Design the plate from which a drone's camera gimbal hangs.

- Datum: the aircraft's vertical axis; x to the side, y to the rear.
- Above: four vibration isolators, each with two M3 screws, at (±25.4, ±61.4) and (±38.1, ±91.9).
- Below: the gimbal's socket, four M3 screws on a 17.5 mm radius at 45°.
- On top: four saddles for two stand rods at x ±88, with M3 screws at x ±73 and ±103, y −28 and 98. The stand's forks reach the rods from below between y −8 and 42.
- On top: a rod block, M3 screws at (0, −93) and (0, −85).
- Four safety posts pass at (±54.1, ±22.4), each in a rubber grommet for a 15 mm hole in 3 mm sheet.
- Below: an antenna at (62, 91), M3 screws 8.5 mm before and behind, with a 3.7 mm socket from above.
- Load: 180 N downward at the socket.
- 200 a year.

Everything that fastens here seats on a flat face, above or below, so a routed sheet is enough. The grommets set its thickness at 3 mm.

The gimbal's pull runs from the socket out to the isolators. The narrowest way is at the front, where a 13 mm strip is left on each side of a window. One isolator takes 45 N, 40 mm from that section: 45 × 40 / (13 × 3² / 6) = 92 MPa. In 7075-T6, which yields near 480 MPa, that leaves ample room.

The plate is 220 mm wide at the saddles and draws in to 134 mm between them, so the forks can reach the rods. Windows lighten the rest, with 3 mm corner radii for the cutter. The screw holes are 3.2 mm, except the antenna's two, which are tapped in the plate. The socket above it passes a 7 mm hole.

CAD program (build123d, mm):

```python
"""Mounting plate."""

import math
from build123d import *

def polar(radius, angle):
    return radius * math.cos(math.radians(angle)), radius * math.sin(math.radians(angle))


def circle_of(radius, count, start=0):
    return [polar(radius, start + 360 * k / count) for k in range(count)]


def swung(points, *angles):
    """The points, turned about the origin by each of the angles."""
    return [polar(math.hypot(x, y), math.degrees(math.atan2(y, x)) + a) for a in angles for x, y in points]


def both_x(half):
    """The points and their mirror images in x, in order round an outline."""
    return half + [(-x, y) for x, y in reversed(half) if x]


def both_y(half):
    return half + [(x, -y) for x, y in reversed(half) if y]


M3_CLOSE = 3.2
WINDOW_R = 2  # default for inside corners; this plate's windows take 3
BOOM_ANGLES = [45 * k for k in range(8)]
BAY_ANGLES = [a + 22.5 for a in BOOM_ANGLES]
ISOLATOR_ANGLES = [67.5, 112.5, 247.5, 292.5]
ISOLATOR_UPPER, ISOLATOR_LOWER = [(58.5, 0), (108, 0)], [(66.5, 0), (99.5, 0)]
MOUNT_T = 3
CATCH_HOLES = swung(ISOLATOR_UPPER[:1], *(a for a in BAY_ANGLES if a not in ISOLATOR_ANGLES))
BUMPER_HOLE = 15
RAIL_X = 88
SADDLE_YS = (-28, 98)
SADDLE_SCREW = 15
SADDLE_PLACES = both_x([(RAIL_X, y) for y in SADDLE_YS])
SADDLE_HOLES = [(x + s * SADDLE_SCREW, y) for x, y in SADDLE_PLACES for s in (1, -1)]
FRONT_ROD_Y = -108
BLOCK_SCREWS = (15, 23)
BLOCK_HOLES = [(0, FRONT_ROD_Y + y) for y in BLOCK_SCREWS]
ANTENNA_AT = (62, 91)
ANTENNA_SCREWS = both_y([(0, 8.5)])
ANTENNA_HOLES = [(ANTENNA_AT[0] + x, ANTENNA_AT[1] + y) for x, y in ANTENNA_SCREWS]
SOCKET_SCREWS = circle_of(17.5, 4, 45)


def outline(points, radius=0):
    """A polygon with rounded corners."""
    area = sum(a[0] * b[1] - a[1] * b[0] for a, b in zip(points, points[1:] + points[:1]))
    with BuildSketch(mode=Mode.PRIVATE) as sketch:
        Polygon(*(points if area > 0 else points[::-1]), align=None)
        if radius:
            fillet(sketch.vertices(), radius)
    return sketch.sketch


def discs(points, d):
    with BuildSketch(mode=Mode.PRIVATE) as sketch:
        Circle(d / 2)
    return Sketch([Pos(*p) * sketch.face() for p in points])


def pad(sketch, start, end, plane=Plane.XY, taper=0, mode=Mode.ADD):
    extrude(plane.offset(start) * sketch, abs(end - start), dir=plane.z_dir * math.copysign(1, end - start), taper=taper, mode=mode)


def pocket(sketch, start, end, plane=Plane.XY, taper=0):
    pad(sketch, start, end, plane, taper, Mode.SUBTRACT)


def holes(points, d, start, end, plane=Plane.XY):
    pocket(discs(points, d), start, end, plane)


def windows(outlines, thickness, radius=WINDOW_R):
    pocket(Sketch([outline(points, radius).face() for points in outlines]), 0, thickness)


def flipped_x(outlines):
    return outlines + [[(-x, y) for x, y in points] for points in outlines]


with BuildPart() as plate:
    pad(outline(both_x([(46, -98), (46, -80), (30, -58), (30, -37), (110, -37), (110, -20), (67, -8), (67, 40), (110, 62), (110, 105)]), 6), 0, MOUNT_T)
    windows([both_x([(17, -30), (17, -54)]), both_x([(17, 30), (17, 54)]), both_x([(16, -62), (24, -77)]), both_x([(16, 62), (29, 97)]),
             [(-47, 62), (-66, 62), (-66, 97), (-47, 97)]] + flipped_x([[(73, 52), (103, 67), (103, 92), (73, 92)], [(30, -9), (57, -9), (57, 9), (30, 9)]]), MOUNT_T, 3)
    holes(swung(ISOLATOR_LOWER, *ISOLATOR_ANGLES) + SOCKET_SCREWS + SADDLE_HOLES + BLOCK_HOLES, M3_CLOSE, 0, MOUNT_T)
    holes(CATCH_HOLES, BUMPER_HOLE, 0, MOUNT_T)
    holes([ANTENNA_AT], 7, 0, MOUNT_T)
    holes(ANTENNA_HOLES, 3, 0, MOUNT_T)

result = plate.part
```
